A model helicopter's tail rotor turns at 8,400 rpm on this shaft, which takes about 0.1 N m and 5.5 N of thrust. The datum is the middle of the drive belt. A plastic pulley with a 4.92 mm bore is pressed on there, between two 5 x 11 x 5 mm bearings whose inner faces lie 7.5 mm to each side. The rotor's hub, 11 mm across, is centred 36 mm to the left; two screws opposite each other drive it, with dog points of 2 mm that stand 0.75 mm into the shaft. A 3 mm control rod must slide and turn through the middle. To the right there is room up to 18 mm. Output is 10,000 a year.

The control rod makes this a tube. I take drawn precision tube in C45, ground to 5 mm outside, with a 3.2 mm bore that gives the rod 0.1 mm all round.

The wall is then 0.9 mm. The dog points go 0.75 mm into one 2 mm cross hole and stop 0.15 mm short of the bore. But that is the shortest that a standard M3 dog point comes. At its limit of 1 mm it would stand 0.1 mm inside the bore, take up all the rod's play and could jam the tail control. The screws must therefore have points of 0.85 mm at most, which still end 0.05 mm short of the bore. They carry 0.1 N m / 5 mm = 20 N each. Torsion in the tube is only 5 MPa.

The length of 55 mm runs from 14 mm right, just past the bearing, to 41 mm left, half a millimetre inside the hub's outer side. A knurl under the pulley grips the plastic, and the pulley between the bearings then holds the shaft endwise. It is rolled after grinding, so that it stands proud. The steel is blackened against rust.

CAD program (build123d, mm):

```python
"""Tail shaft, along Z, which points left; the origin is the middle of the belt. The knurl isn't drawn."""

from build123d import *

Y = Vector(0, 1, 0)
TAIL_ROTOR_Y = 36
TAIL_SHAFT_D = 5
TAIL_SHAFT_BORE = 3.2
TAIL_SHAFT_Y = (-14, 41)
DOG_D = 2


def outline(points, plane=Plane.XY):
    """A polygon; a third number rounds that corner."""
    with BuildSketch(plane) as sketch:
        corners = [p[:2] for p in points]
        area = sum(a[0] * b[1] - a[1] * b[0] for a, b in zip(corners, corners[1:] + corners[:1]))
        Polygon(*(corners if area > 0 else corners[::-1]), align=None)
        for x, y, radius in (p for p in points if len(p) == 3):
            fillet(sketch.vertices().sort_by_distance((x, y, 0))[0], radius)
    return sketch.sketch


def peg(at, way, d, length, mode=Mode.ADD):
    add(Solid.make_cylinder(d / 2, length, Plane(Vector(at), z_dir=way)), mode=mode)


def bore(at, way, d, depth):
    peg(at, way, d, depth, Mode.SUBTRACT)


def through(at, way, d, length=200):
    bore(Vector(at) - way * length / 2, way, d, length)


def turned(points, axis=Axis.Z, mode=Mode.ADD):
    """Revolves (radius, length) points about an axis."""
    radial = Plane(axis.position, z_dir=axis.direction).x_dir
    revolve(outline(points, Plane(axis.position, x_dir=radial, z_dir=radial.cross(axis.direction))), axis, mode=mode)


r, inside, (y0, y1) = TAIL_SHAFT_D / 2, TAIL_SHAFT_BORE / 2, TAIL_SHAFT_Y
with BuildPart() as shaft:
    turned([(inside, y0), (r - 0.3, y0), (r, y0 + 0.3), (r, y1 - 0.3), (r - 0.3, y1), (inside, y1)])
    through((0, 0, TAIL_ROTOR_Y), Y, DOG_D)

result = shaft.part
```
